The camera on our quadcopter hangs ahead of the body, and this piece carries it. Datum: aircraft centre, y aft, z 0 on the lower deck's top face. That deck is 2 mm thick and ends at y -111.

Fix to it with two M3x10 screws from below at x ±12.5, y -57, with lock nuts above. Keep clear of 5.5 mm screw heads on the deck at x ±33, y -55 and at x ±52, y -67.5 and -96.5.

The gimbal and camera weigh 300 g. Four M3 screws enter from below on a 45 x 20 mm pattern, the 45 across, centred at y -128. The gimbal's plate may reach back under the deck. A power socket, 7 x 12 x 5 mm, hangs at x -39.5, y -139, and must stay above the gimbal's seats.

Allow 2 g in a hard landing, about 6 N. Threads see repeated use. 200 a year.

At 200 a year a printed ABS tray needs no tooling. It prints on its flat top face, with the bosses pointing up.

The tray lies on the deck and reaches to y -168. It is 4 mm thick and 72 mm wide at the deck's edge. In a hard landing the camera applies 6 N about 17 mm beyond that edge: 6 x 17 / 192 = 0.5 MPa. Toward the rear it narrows to 38 mm, between the screw heads.

Four 8 mm bosses reach 3 mm below the deck's top face, so the gimbal plate clears the 2 mm deck by 1 mm. Their holes, 4 mm wide and 5.5 mm deep, take heat-set M3 inserts for repeated use. A side ear only 1.6 mm thick carries the socket, whose lower face stays 0.4 mm above the seats.

The model, in build123d:

```python
"""Camera mount."""

from build123d import *

CLEAR = {2: 2.2, 2.5: 2.7, 3: 3.2}  # ISO 273, fine
CAMERA_W, CAMERA_NOSE, CAMERA_SHOULDER, CAMERA_BACK, CAMERA_BACK_W = 72, -168, -92, -51, 38
CAMERA_T, CAMERA_EDGE_T, CAMERA_R = 4, 2.5, 5
CAMERA_SCREWS, CAMERA_SCREW_Y = 25, -57
GIMBAL_HOLES, GIMBAL_Y, GIMBAL_BOSS_D, GIMBAL_BOSS_H = (45, 20), -128, 8, 3
INSERT_D = 4
INSERT_HOLE = 5.5
CAMERA_PLUG_SIZE, CAMERA_EAR_T = (7, 12, 5), 1.6  # the socket lies beside the tray, under an ear and above the gimbal's seats
CAMERA_PLUG_AT = (-(CAMERA_W + CAMERA_PLUG_SIZE[0]) / 2, -139)
BASE = (Align.CENTER, Align.CENTER, Align.MIN)
HANG = (Align.CENTER, Align.CENTER, Align.MAX)


def grid(pitch, at=(0, 0)):
    return [(at[0] + i * pitch[0] / 2, at[1] + j * pitch[1] / 2) for j in (-1, 1) for i in (-1, 1)]


CAMERA_HOLES = [(side * CAMERA_SCREWS / 2, CAMERA_SCREW_Y) for side in (-1, 1)]
GIMBAL_BOSSES = grid(GIMBAL_HOLES, (0, GIMBAL_Y))

half = [(CAMERA_BACK_W / 2, CAMERA_BACK), (CAMERA_W / 2, CAMERA_SHOULDER), (CAMERA_W / 2, CAMERA_NOSE)]
taper = GIMBAL_Y - GIMBAL_HOLES[1] / 2 - GIMBAL_BOSS_D
with BuildPart() as mount:
    with BuildSketch() as plan:
        Polygon(*[(-x, y) for x, y in half], *half[::-1], align=None)
        fillet(plan.vertices(), CAMERA_R)
        with Locations(*CAMERA_HOLES):
            Circle(CLEAR[3] / 2, mode=Mode.SUBTRACT)
    extrude(amount=CAMERA_T)
    with BuildSketch(Plane.YZ):
        Polygon((CAMERA_NOSE, 0), (taper, 0), (CAMERA_NOSE, CAMERA_T - CAMERA_EDGE_T), align=None)
    extrude(amount=CAMERA_W, both=True, mode=Mode.SUBTRACT)
    with Locations((*CAMERA_PLUG_AT, CAMERA_T)):
        Box(*CAMERA_PLUG_SIZE[:2], CAMERA_EAR_T, align=HANG)
    with Locations(*GIMBAL_BOSSES):
        Cylinder(GIMBAL_BOSS_D / 2, GIMBAL_BOSS_H, align=HANG)
    with Locations(*[(x, y, -GIMBAL_BOSS_H) for x, y in GIMBAL_BOSSES]):
        Cylinder(INSERT_D / 2, INSERT_HOLE, align=BASE, mode=Mode.SUBTRACT)

result = mount.part
```
